- The disc that joins the right one of a robot's two screw drums to its drive hub.
- Datum: the inner face, which meets the hub, and the drum's axis.
- Drum shell: brass tube, bored 192 mm, with a shoulder down to 186 that the inner face stops on. The two become one piece for good.
- Hub, removable: flange of 158 mm; spigot 63.94 in diameter, 2.8 high; twelve M6 × 20 screws on a 144 mm circle, entering 9 deep; a 6 mm dowel, 45 out, 7 proud. Seen from outside, the first screw is 7.5° counterclockwise from the dowel.
- Two M8 bolts from outside, 30 mm apart on the dowel's diameter, run on into the shaft. Their washers are 21 mm wide and press with 14 kN each.
- Loads: 380 N m of torque; a jam adds 8 kN along the axis, 115 out, or 920 N m of tilt.
- Zone 0 sludge. 20 a year.

The web must be welded to a brass shell, so it is turned from brass too, out of rolled plate. It measures 191.8 mm, a close slide into the bore.

The disc is 16 mm thick, deep enough for blind M6 threads of 10.5 mm that keep sludge off the screws. In a jam the worst screw carries 2 × 920 / (12 × 0.072) + 8,000 / 12 = 2.8 kN. Outside the screws, the jam bends the disc to about 45 MPa by estimate, still to be tested.

Round the outer rim a lip stands up, 6 mm wide and 4 high. It is melted into the shell as the seam.

A recess of 64 × 3 mm centres the hub. The dowel's hole is 6.3 mm wide: it only sets the angle, while the screws' grip takes the torque. Two 9 mm holes pass the M8 bolts, whose washers press 14,000 / 283 = 49.5 MPa on the brass. They also bend the disc's middle, where the recess leaves 13 mm and the hub bears only from 32.5 mm out. On the line through both holes, from which the hub's support lies 20.7 mm away on average and the washers' push 5, that gives up to 14,000 × (20.7 − 5) / (47 × 13² / 6) = 166 MPa. Soft brass yields at about 100 and would let the bolts go slack. Round bar this wide can't be drawn hard to its middle. So the disc must be cut from cold-rolled, half-hard C260 plate with a yield point of at least 200 MPa, and welded in short runs against a copper chill to keep its middle hard. Four 22 mm windows complete it. All holes are made in a jig after welding.

The model, in build123d:

```python
"""Right drum web."""

import math
from build123d import *

DRUM_D = 204
DRUM_T = 6
WEB_T = 16
WEB_PLAY = 0.1
WEB_LIP = (6, 4)  # width and height of the seam round the web's rim; it is turned on, and fused to the shell
WEB_HOLE, WEB_HOLE_AT = (55, 22), (90, 135, 225, 270)
WEB_SCREW_R = (12.5, 15)  # left and right differ, so that a drum fits only the side from which it feeds inward
WEB_SEAT, WEB_DOWEL, WEB_DOWEL_R = (64, 3), (6, 16), 45  # a recess centres the hub, and a dowel clocks its spline to the bolts' holes
HUB_SCREWS, HUB_SCREW_R, HUB_SCREW_AT, WEB_THREAD = 12, 72, 7.5, 10.5  # the hub is screwed to the welded drum from inside, and outlives it
CLEAR = {6: 6.6, 8: 9, 10: 11, 12: 13.5, 16: 17.5, 20: 21}
PITCH = {6: 1, 8: 1.25, 10: 1.5, 12: 1.75, 16: 2}
SIDES = (-1, 1)


def polar(centre, r, angle):
    return centre[0] + r * math.cos(math.radians(angle)), centre[1] + r * math.sin(math.radians(angle))


def rounded(corners, close=True):
    """Edges through corners (x, y) or (x, y, radius)."""
    spots, arcs = [Vector(*c[:2]) for c in corners], []
    for k, corner in enumerate(corners):
        here = spots[k]
        if len(corner) == 2:
            arcs.append((here, None, here))
            continue
        back, on = (spots[k - 1] - here).normalized(), (spots[(k + 1) % len(spots)] - here).normalized()
        half, r = math.acos(back.dot(on)) / 2, corner[2]
        arcs.append((here + back * r / math.tan(half), here + (back + on).normalized() * (r / math.sin(half) - r), here + on * r / math.tan(half)))
    edges = []
    for k, (start, middle, end) in enumerate(arcs):
        if middle is not None:
            edges.append(Edge.make_three_point_arc(start, middle, end))
        following = arcs[(k + 1) % len(arcs)][0]
        if (close or k + 1 < len(arcs)) and (following - end).length > 1e-6:
            edges.append(Edge.make_line(end, following))
    return edges


def outline(*corners):
    face = Face(Wire(rounded(corners)))
    return face if face.normal_at().Z > 0 else -face


def tapped(d, depth):
    """A blind tapped hole down from the location that is open; the drill goes three pitches deeper."""
    core, deep = (d - PITCH[d]) / 2, depth + 3 * PITCH[d]
    section = outline((0, 0), (d / 2, 0), (d / 2, -depth), (core, -depth), (core, -deep), (0, -deep - 0.36 * core))
    add(Solid.revolve(Plane.XZ * section, 360, Axis.Z), mode=Mode.SUBTRACT)


def drilled(d, depth):
    """A blind hole with the drill's point, down from the location that is open."""
    turned([(0, 0), (d / 2, 0), (d / 2, -depth), (0, -depth - 0.18 * d)], Mode.SUBTRACT)


def turned(profile, mode=Mode.ADD):
    """Revolves (radius, z) corners about z, in the part that is open."""
    add(Solid.revolve(Plane.XZ * outline(*profile), 360, Axis.Z), mode=mode)


WEB_SCREWS = [[(a * r, 0) for a in SIDES] for r in WEB_SCREW_R]
WEB_WINDOWS = [polar((0, 0), WEB_HOLE[0], a) for a in WEB_HOLE_AT]
HUB_HOLES = [polar((0, 0), HUB_SCREW_R, HUB_SCREW_AT + 360 / HUB_SCREWS * k) for k in range(HUB_SCREWS)]
WEB_D, DOWEL_DEEP, DOWEL_HOLE = DRUM_D - 2 * (DRUM_T + WEB_PLAY), WEB_DOWEL[1] / 2 + 1, WEB_DOWEL[0] + 0.3
screws = WEB_SCREWS[1]

r, seat, deep, top = WEB_D / 2, WEB_SEAT[0] / 2, WEB_SEAT[1], WEB_T + WEB_LIP[1]
with BuildPart() as web:
    turned([(0, deep), (seat, deep), (seat, 0.5), (seat + 0.5, 0), (r - 0.5, 0), (r, 0.5), (r, top), (r - 1, top), (r - WEB_LIP[0], WEB_T), (0, WEB_T)])
    with BuildSketch():
        for spots, d in ((screws, CLEAR[8]), (WEB_WINDOWS, WEB_HOLE[1])):
            with Locations(*spots):
                Circle(d / 2)
    extrude(amount=WEB_T, mode=Mode.SUBTRACT)
    with Locations(*[Pos(*at) * Rot(180, 0, 0) for at in HUB_HOLES]):
        tapped(6, WEB_THREAD)
    with Locations(Pos(WEB_DOWEL_R, 0) * Rot(180, 0, 0)):
        drilled(DOWEL_HOLE, DOWEL_DEEP)

result = web.part
```
